- Fixes the place of a heavy cast robot base on its steel stand while the base is lowered and bolted.
- Datum: the plane where base and stand touch.
- Stand side: reamed 16 mm hole, 24 mm deep, open below. The pin stays in it for good.
- Base side: 20 mm H7 hole, 32 mm deep, with a 1 mm lead-in. The base must lift off again.
- A second pin, 760 mm away, only stops rotation.
- The base hangs on a hoist and may arrive 3 mm off.
- Load: normally none, as bolts clamp the joint. If they slip, 12 kN m of slewing torque puts 15.8 kN across the pin.
- Quantity: 400 a year.

One end must stay and the other must let go, so the pin has two diameters, turned in one piece.

The shank is 16.04 mm, a press fit in the reamed hole. It is 22 mm long and stays inside the plate. The step to the head rests on the stand and sets the depth.

The head is 19.94 mm, which leaves 0.06 mm in the base's hole. It is cylindrical for 18 mm, then tapers over 8 mm to a 14 mm tip. That tip finds the hole when the base hangs 3 mm off. At 26 mm the head stays below the top of the 32 mm hole.

If the bolts slip, 15.8 kN on the 201 mm² shank is 79 MPa of shear. Heat-treated 42CrMo4 bears that easily and resists dents from the swinging casting.

The part in CadQuery (millimetres):

```python
"""Round pin."""

import cadquery as cq

PLAY = 0.06  # off the diameter of each spigot
BASE_PIN_D = 20
BASE_PIN_SHANK = 16

PRESS = 0.04  # on the diameter of pressed pins
LOCATING_PIN = [(0, -22), (7, -22), ((BASE_PIN_SHANK + PRESS) / 2, -20), ((BASE_PIN_SHANK + PRESS) / 2, 0), ((BASE_PIN_D - PLAY) / 2, 0), ((BASE_PIN_D - PLAY) / 2, 18), (7, 26), (0, 26)]

pin = cq.Workplane("XZ").polyline(LOCATING_PIN).close().revolve(360, (0, 0), (0, 1))

result = pin
```
